Double gear in the middle of a mower's wheel drive, turning freely on a fixed 4 mm steel pin. Datum: z along the pin, from the mower's middle, in mm.
- Driven by a nylon pinion: 12 teeth, module 0.8, shift +0.3, centre distance 22.4, z = 140 to 148.
- Drives a sintered steel gear: 44 teeth, module 1, shift -0.3, centre distance 28, z = 136.5 to 140.5.
- All teeth have a 20 degree pressure angle.
- Bosses in the case stop it endways at z = 133.3 and 147.7.
- Peak torque 0.22 N m, half that in steady climbing; about 400 rpm, both ways.
- Closed case, greased once for life. It should be quiet.
- 60,000 a year.

The centre distances fix the teeth: 44 of module 0.8 on the driven wheel, 12 of module 1 on the pinion. The choice left is material and body.

The pinion carries 0.22 / 0.006 = 37 N on 4 mm of face. With a form factor of 0.25 that is 37 MPa at the tooth root at peak, and half of it in steady climbing. Acetal stands this, runs quietly and slides well on a steel pin, so both gears are one moulding with no bush. The bore is 4.15 mm.

The pinion is 8 mm long, twice the face it needs, and runs straight into the wheel, which supports its teeth at that end. The wheel is 5.5 mm wide. A pocket 3.1 mm deep in its outer side leaves a 2.4 mm web, so that it cools evenly and stays round. A small collar, 8 mm across, meets the case's boss, so only a narrow ring rubs. End play is 0.4 mm in all.

The part in CadQuery (millimetres):

```python
"""Second gear."""

import math
import cadquery as cq

DRAFT = 1.0
STAGES = [(1, 12, 44), (1, 12, 44), (0.8, 12, 44), (0.6, 12, 40)]  # (module, pinion, wheel), from the wheel to the motor: 164 to 1
SHIFT = 0.3  # profile shift of the pinions; the wheels have the opposite
BACKLASH = 0.15  # in modules
PLANE_A, PLANE_B = (133.5, 140.5), (141.5, 149.5)
PIN_D = 4


def tan(degrees):
    return math.tan(math.radians(degrees))


def gear_outline(module, teeth, shift, at, z):
    """Involute teeth of 20 degrees; one of them points at that angle."""
    pitch, involute = module * teeth / 2, lambda a: math.tan(a) - a
    base, tip, root = pitch * math.cos(math.radians(20)), pitch + module * (1 + shift), pitch - module * (1.25 - shift)
    thick = module * (math.pi / 2 + 2 * shift * tan(20) - BACKLASH / 2)
    half = lambda r: thick / (2 * pitch) + involute(math.radians(20)) - involute(math.acos(min(base / r, 1)))
    radii = [root + (tip - root) * k / 5 for k in range(6)]
    polar = lambda r, a: (r * math.cos(a), r * math.sin(a))
    step = 2 * math.pi / teeth
    outline = cq.Workplane("XY", origin=(0, 0, z)).moveTo(*polar(root, math.radians(at) - half(root)))
    for k in range(teeth):
        a = math.radians(at) + k * step
        rising, falling = [polar(r, a - half(r)) for r in radii], [polar(r, a + half(r)) for r in radii[::-1]]
        outline = (
            outline.spline(rising[1:], includeCurrent=True)
            .threePointArc(polar(tip, a), falling[0])
            .spline(falling[1:], includeCurrent=True)
            .threePointArc(polar(root, a + step / 2), polar(root, a + step - half(root)))
        )
    return outline.close()


def pinion_teeth(stage, z0, z1):
    module, teeth, _ = STAGES[stage]
    return gear_outline(module, teeth, SHIFT, -90, z0).extrude(z1 - z0)


def wheel_teeth(stage, z0, z1):
    module, _, teeth = STAGES[stage]
    return gear_outline(module, teeth, -SHIFT, 90 + 180 / teeth, z0).extrude(z1 - z0)


GEAR_BORE = PIN_D + 0.15


def web_pocket(z0, z1, inner, outer):
    """A ring-shaped pocket from z0 to z1, whose walls close in by the draft."""
    slope = abs(z1 - z0) * tan(DRAFT)
    return (
        cq.Workplane("XZ")
        .polyline([(inner / 2, z0), (outer / 2, z0), (outer / 2 - slope, z1), (inner / 2 + slope, z1)])
        .close()
        .revolve(360, (0, 0, 0), (0, 1, 0))
    )


start, end = PLANE_A[0], PLANE_B[0] + 6  # along the pin
hub = cq.Workplane("XY", origin=(0, 0, end - 0.5)).circle(8 / 2).extrude(0.5)
bore = cq.Workplane("XY", origin=(0, 0, start)).circle(GEAR_BORE / 2).extrude(end - start)

result = (
    pinion_teeth(1, start, PLANE_B[0])
    .union(wheel_teeth(2, PLANE_B[0], end - 0.5))
    .union(hub)
    .cut(web_pocket(end - 0.5, PLANE_B[0] + 2.4, 8.4, 28))
    .cut(bore)
)
```
